- Holds the front roller of a light floor robot and lets it swing round to follow every turn.
- Datum: floor z = 0, swivel axis vertical, mm.
- Socket in the base: a round room of 30 from z = 8 up to a flat roof at z = 20. From there a bore goes on to z = 28 and opens at the top, tapering from 6.4 to 6.25.
- Roller: 16 across, 8 wide over its hub, turning on a steel pin 2 thick and 12 long, at z = 8.
- Load: about 1 N in use, 4 N when a user pulls the robot's tail off the floor.
- Friction of the roller on a smooth floor, sideways: about 0.3.
- Hair and dust; the fork must not drop out when the robot is lifted. 100,000 a year.

The fork must swivel under almost no force, so trail against friction is the question. With 5 mm of trail and a load N, the floor turns it with 0.3 N × 5 = 1.5 N mm per newton. The thrust collar and the stem resist with about 7.6 times their friction, so that must stay under 0.2. Acetal with a little grease does. More trail would help, but the roller already swings at a radius of 13 in a room of 15.

The stem is 6 mm and rises 0.3 past the bore. A flange screw in its end keeps the fork in without clamping it. A collar 9.2 across carries the load close to the axis, where friction has the least lever.

Two cheeks, 2 thick at the pin, leave 0.4 mm to each side of the roller's hub. Their 1.97 holes grip the pin. One side pin in the mould forms both holes in line.

The model, in build123d:

```python
"""Caster fork."""

import math
from build123d import *

DRAFT = 1
PILOT = 2.1
PIN_TIGHT = 1.97
TRAIL = 5
ROLLER_D = 16
ROLLER_W = 8
FORK_R = 12
FORK_Z = 17.4
DOME_Z = 20
STEM_D = 6
STEM_Z = 28
CUT = Mode.SUBTRACT


def both(*spots):
    """Each spot and its mirror image."""
    return [(side * x, y) for x, y in spots for side in (1, -1)]


def edges_at(shape, z):
    return shape.edges().filter_by(lambda edge: all(abs((edge @ t).Z - z) < 1e-3 for t in (0, 0.5, 1)))


def blended(block, root, tip, foot, nose):
    """A feature whose tip is rounded by nose, and whose root runs with the radius foot into the face that it stands on."""
    if nose:
        block = block.fillet(nose, edges_at(block, tip))
    if foot:
        ground = Solid.make_box(400, 400, 1, Plane((-200, -200, root - 1 if tip > root else root)))
        block += ground
        block = block.fillet(foot, [edge for edge in edges_at(block, root) if edge.length < 400]) - ground
    return block


def rise(root, tip, draft=DRAFT, at=None, mode=Mode.ADD, foot=0.0, nose=0.0):
    """Extrudes the last sketch from the height root to tip, narrowing toward the tip; its sizes hold at the root, or at the height at."""
    way = math.copysign(1, tip - root)
    blocks = extrude(amount=abs(tip - root), dir=(0, 0, way), mode=Mode.PRIVATE).moved(Pos(0, 0, root)).solids()
    if draft:
        neutral = Plane((0, 0, root if at is None else at), z_dir=(0, 0, way))
        blocks = [block.draft([f for f in block.faces() if abs(f.normal_at().Z) < 0.5], neutral, draft) for block in blocks]
    add([blended(block, root, tip, foot, nose) for block in blocks], mode=mode)


def posts(spots, root, tip, d, draft=DRAFT, mode=Mode.ADD, foot=0.0, nose=0.0):
    """Round posts, or cored holes, of diameter d at the tip."""
    length, way = abs(tip - root), math.copysign(1, tip - root)
    wide = d / 2 + length * math.tan(math.radians(draft))
    planes = [Plane((x, y, root), (1, 0, 0), (0, 0, way)) for x, y in spots]
    blocks = [Solid.make_cone(wide, d / 2, length, p) if draft else Solid.make_cylinder(wide, length, p) for p in planes]
    add([blended(block, root, tip, foot, nose) for block in blocks], mode=mode)


def holes(spots, mouth, end, d, lead=0.0):
    """Pin holes, with a lead-in at the mouth."""
    posts(spots, mouth, end, d, 0, CUT)
    if lead:
        posts(spots, mouth, mouth + math.copysign(lead, end - mouth), d, 45, CUT)


def turned(*corners, mode=Mode.ADD):
    """Revolves an outline of (radius, height) about z; a third number rounds that corner."""
    with BuildSketch(Plane.XZ) as outline:
        Polygon(*[c[:2] for c in corners], align=None)
        for r, z, radius in (c for c in corners if len(c) == 3):
            fillet(outline.vertices().sort_by_distance((r, z, 0))[0], radius)
    revolve(outline.sketch, Axis.Z, mode=mode)


plate = FORK_Z
with BuildPart() as fork:
    turned((0, plate), (FORK_R, plate), (FORK_R, plate + 1.8), (4.8, plate + 1.8), (4.6, DOME_Z), (STEM_D / 2 + 0.05, DOME_Z), (STEM_D / 2 - 0.05, STEM_Z + 0.3), (0, STEM_Z + 0.3))
    holes([(0, 0)], STEM_Z + 0.3, plate + 1.8, PILOT, 0.3)
    with BuildPart(mode=Mode.PRIVATE) as cheeks:
        with BuildSketch():
            with Locations(*both((ROLLER_W / 2 + 1.4, 2))):
                Rectangle(2.2, 16)
        rise(plate, 3, 0.6)
        with BuildSketch(Plane.YZ):
            with BuildLine():
                CenterArc((TRAIL, ROLLER_D / 2), 3.2, 0, 360)
                Line((-5, plate), (9, plate))
            make_hull()
        extrude(amount=10, both=True, mode=Mode.INTERSECT)
    add(cheeks.part)
    with Locations((0, TRAIL, ROLLER_D / 2)):
        Cylinder(PIN_TIGHT / 2, 20, rotation=(0, 90, 0), mode=CUT)

result = fork.part
```
